The inner rail of a board lane moves sideways to set the lane's width, at 40 mm/s. Two legs join it to carriages on the machine's deck. Heights are in mm from the carriage's top, distances from the rail's lane-side face.

- Carriage: centre 36 into the lane; M4 threads at 26 x 26, 6 deep.
- Rail: two screw points, 20 apart, at height 52.
- Behind the rail there is no room: the next lane's rail may stand 16 from its back.
- In the narrowest lane the opposite rail stands at 30. Its lower edge is at height 42, and the space below that is free.
- The rail's own belt returns at height 69, close to its face.
- Fixed posts stand 30 to one side of the leg's centre line.
- Clamped boards lift the rail with up to 362 N, at its face.

Make 1,200 a year.

With the next lane's rail close behind, the leg has to stand on the lane side. It is an angle whose web lies against the rail's face and whose foot reaches 56 into the lane, over the carriage.

The foot is 10 thick. With its M4 heads it is 14 high, and so slides under the opposite rail's edge at 42 when the lane is narrowest. The web is 12 thick, which leaves 18 to that rail. It ends at 62, below the returning belt.

A width of 36 takes the carriage's 26 x 26 holes and passes the fixed posts with 12 to spare.

The lifted rail bends the foot most at the nearer pair of holes, 23 from the face: 362 x 23/(27 x 10²/6) = 19 MPa.

It is milled from 6061-T6 plate, lying on its side, so that both seats come square from one set-up. The holes follow.

CAD program (CadQuery, mm):

```python
"""Rail leg."""

import cadquery as cq

RAIL_15 = dict(top=28)
BED_Z = 750
RAIL_BOLT_Z = 830
LEG_T = 12
LEG_TOP = RAIL_BOLT_Z + 10
LEG_OFFSET = 36

wide = 36
foot = LEG_OFFSET + 20
high = LEG_TOP - BED_Z - RAIL_15["top"]
thick = 10

angle = (
    cq.Workplane("YZ")
    .polyline([(0, 0), (0, high), (-LEG_T, high), (-LEG_T, thick), (-foot, thick), (-foot, 0)])
    .close()
    .extrude(wide / 2, both=True)
    .edges(cq.selectors.NearestToPointSelector((0, -LEG_T, thick)))
    .fillet(5)
)

result = angle
```
